- Datum: the centre of a 12.7 mm steel ball that clings by magnet, with 8.5 N, to the end of a toy rover's axle. Heights run outward.
- Job: let a wheel turn freely on that ball and axle, and keep the ball when the wheel is pulled off.
- Axle: its round plastic head, 7.2 mm across, lies from −12.1 to −5.6 and does not turn.
- Wheel drum: slides on from outside. Its bore narrows from 8.05 mm radius at the mouth, at −10.7, to 7.75 mm at −10.1, tapers to 7.6 mm at +4.1, then steps out to 8.15 mm up to +5.7. Its inner end lies at −10.7.
- A leg of the rover stands just inboard; stay outward of −13.
- Load: up to 10.5 N from the tyres, centred at +9, so the wheel tends to tilt.
- The child fits the ball, then the drum. No tools, no grease.
- 120,000 a year.

The load acts outboard of the ball, so the ball alone would let the wheel tilt. I add a sleeve with a 7.5 mm bore, which runs on the axle's head with 0.15 mm of play a side. Acetal slides well dry on both steel and plastic, and springs well enough for two snaps. The hub is injection moulded.

The outer part is a cup cut into six fingers, 10.5 mm long. Every other finger has a lug at 5.9 mm radius, which holds the 6.35 mm ball by 0.45 mm. Barbs of 7.95 mm radius outside catch the drum's ledge by 0.35 mm. Once the drum is on, its bore stops the fingers from spreading, and the ball is locked in.

A flange of 18.8 mm diameter stops the drum. A ring-shaped recess round the sleeve avoids a thick lump of plastic. Under each lug a window passes through the cup's floor, so that the mould can form the lug's underside without a moving core.

The model, in FreeCAD:

```python
"""Hub. A cup of six fingers that hook into the drum, on a sleeve that runs on the axle's head. Every other finger has a lug for the ball."""

import math
import FreeCAD as App
import Part
from FreeCAD import Vector

FINE_DRAFT = 0.6
SHUT_OFF = 3.5
HEAD_D = 7.2
ROOT_ROUND = 0.4
THROAT_AT = 5.7
LEDGE_AT = 4.1  # where the hub's barb catches
HUB_IN, HUB_SHOULDER, HUB_FLANGE_R, HUB_ROUND = -12.4, -10.7, 9.4, 1.1
HUB_R = (7.65, 7.5)
BARB, BARB_RAMP, BARB_PLAY = 0.45, 0.25, 0.2  # holds the drum, and lets go at a pull of about 35 N
SLEEVE_D, SLEEVE_R, LEAD_IN = HEAD_D + 0.3, (4.7, 4.8), 0.3
RECESS_R, RECESS_END = (7.5, 6.4, 6.3), -6.7  # round the sleeve: at the mouth, behind it and at the end
CUP_R, CUP_FLOOR = (6.6, 6.7), -5.4  # at the floor and at the tips
LUGS, LUG_W, LUG_R, LUG_AT = 3, 3, 5.9, (1.3, 2.8, 5)  # they hold the ball: foot, crest and lead-in
LUG_WINDOW_R = 6.85  # the window in the floor through which the mould forms a lug's underside
FINGERS, FINGER_GAP, FINGER_ROOT = 6, 1.3, -4.8  # their number, the gap between them and the height of their roots
BARB_AT, BARB_R = LEDGE_AT + BARB_PLAY, HUB_R[1] + BARB
HUB_OUTSIDE = [(HUB_R[0], HUB_SHOULDER), (HUB_R[1], BARB_AT), (BARB_R, BARB_AT + BARB_RAMP), (BARB_R, BARB_AT + BARB_RAMP + LEAD_IN), (HUB_R[1], THROAT_AT)]


def turned(profile, seam=0, rounds={}):
    """The ring with that section, with its seam at that angle. Rounds gives the radius at a corner."""
    corners = [Vector(x, 0, z) for x, z in profile]
    stops = []
    for i, corner in enumerate(corners):
        before = (corners[i - 1] - corner).normalize()
        after = (corners[(i + 1) % len(corners)] - corner).normalize()
        half = before.getAngle(after) / 2
        radius = rounds.get(profile[i], 0)
        reach = radius / math.tan(half)
        middle = corner + (before + after).normalize() * (radius / math.sin(half) - radius)
        stops.append((radius, corner + before * reach, middle, corner + after * reach))
    edges = []
    last = stops[-1][3]
    for radius, start, middle, end in stops:
        edges.append(Part.LineSegment(last, start).toShape())
        if radius:
            edges.append(Part.Arc(start, middle, end).toShape())
        last = end
    ring = Part.makeSolid(Part.Face(Part.Wire(edges)).revolve(Vector(0, 0, 0), Vector(0, 0, 1), 360))
    return ring.rotated(Vector(0, 0, 0), Vector(0, 0, 1), seam)


def radial_bars(number, start_angle, at, length, width, bottom, taper):
    """Bars round the axis, from the bottom up to the throat. Their sides lean in by the taper."""
    foot = width / 2
    top = foot - (THROAT_AT - bottom) * math.tan(math.radians(taper))
    x = at - length / 2
    points = [Vector(x, -foot, bottom), Vector(x, foot, bottom), Vector(x, top, THROAT_AT), Vector(x, -top, THROAT_AT)]
    bar = Part.Face(Part.makePolygon(points + points[:1])).extrude(Vector(length, 0, 0))
    return [bar.rotated(Vector(0, 0, 0), Vector(0, 0, 1), start_angle + i * 360 / number) for i in range(number)]


def lug_pieces(profile):
    """What lies at the three lugs of a ring with that section. Its sides lean, so that the mould's halves shut on them."""
    foot = LUG_W + 2 * (LUG_AT[1] - HUB_IN) * math.tan(math.radians(SHUT_OFF))
    bars = radial_bars(LUGS, 0, LUG_R, LUG_R, foot, HUB_IN, SHUT_OFF)
    ring = turned(profile, seam=180 / LUGS)  # the seam lies between two lugs
    return [ring.common(bar) for bar in bars]


def lug_windows():
    tip = LUG_R - LEAD_IN
    root = tip - (LUG_AT[1] - RECESS_END) * math.tan(math.radians(SHUT_OFF))
    return lug_pieces([(root - LEAD_IN / 2, HUB_IN), (LUG_WINDOW_R, HUB_IN), (CUP_R[1], LUG_AT[0]), (LUG_R, LUG_AT[1]), (tip, LUG_AT[1]), (root, RECESS_END)])


bore, in_wall = SLEEVE_D / 2, LUG_WINDOW_R
windows = lug_windows()
lugs = lug_pieces([(LUG_R, 0), (in_wall, 0), (in_wall, LUG_AT[2]), (LUG_R, LUG_AT[1] + LEAD_IN)])

section = [(bore + LEAD_IN, HUB_IN), (SLEEVE_R[0], HUB_IN), (SLEEVE_R[1], RECESS_END), (RECESS_R[2], RECESS_END),
           (RECESS_R[1], HUB_IN + HUB_ROUND), (RECESS_R[0], HUB_IN), (HUB_FLANGE_R, HUB_IN), (HUB_FLANGE_R, HUB_SHOULDER),
           *HUB_OUTSIDE[:2], HUB_OUTSIDE[-1],
           (CUP_R[1], THROAT_AT), (CUP_R[0], CUP_FLOOR), (bore, CUP_FLOOR), (bore, HUB_IN + LEAD_IN)]
roots = [(SLEEVE_R[1], RECESS_END), (RECESS_R[2], RECESS_END), (CUP_R[0], CUP_FLOOR), HUB_OUTSIDE[0]]
rounds = {root: ROOT_ROUND for root in roots}
rounds[(HUB_FLANGE_R, HUB_IN)] = HUB_ROUND
hub = turned(section, rounds=rounds)

# the barb, with its seam in a gap between two fingers
barb = turned([(in_wall, THROAT_AT), (in_wall, BARB_AT)] + HUB_OUTSIDE[1:], seam=180 / FINGERS)
hub = hub.fuse(barb)
hub = hub.fuse(lugs)
hub = hub.cut(windows)

gaps = radial_bars(FINGERS, 180 / FINGERS, CUP_R[1], 3 * FINGER_GAP, FINGER_GAP, FINGER_ROOT, -FINE_DRAFT)
hub = hub.cut(gaps).removeSplitter()

result = hub
Part.show(result)
```
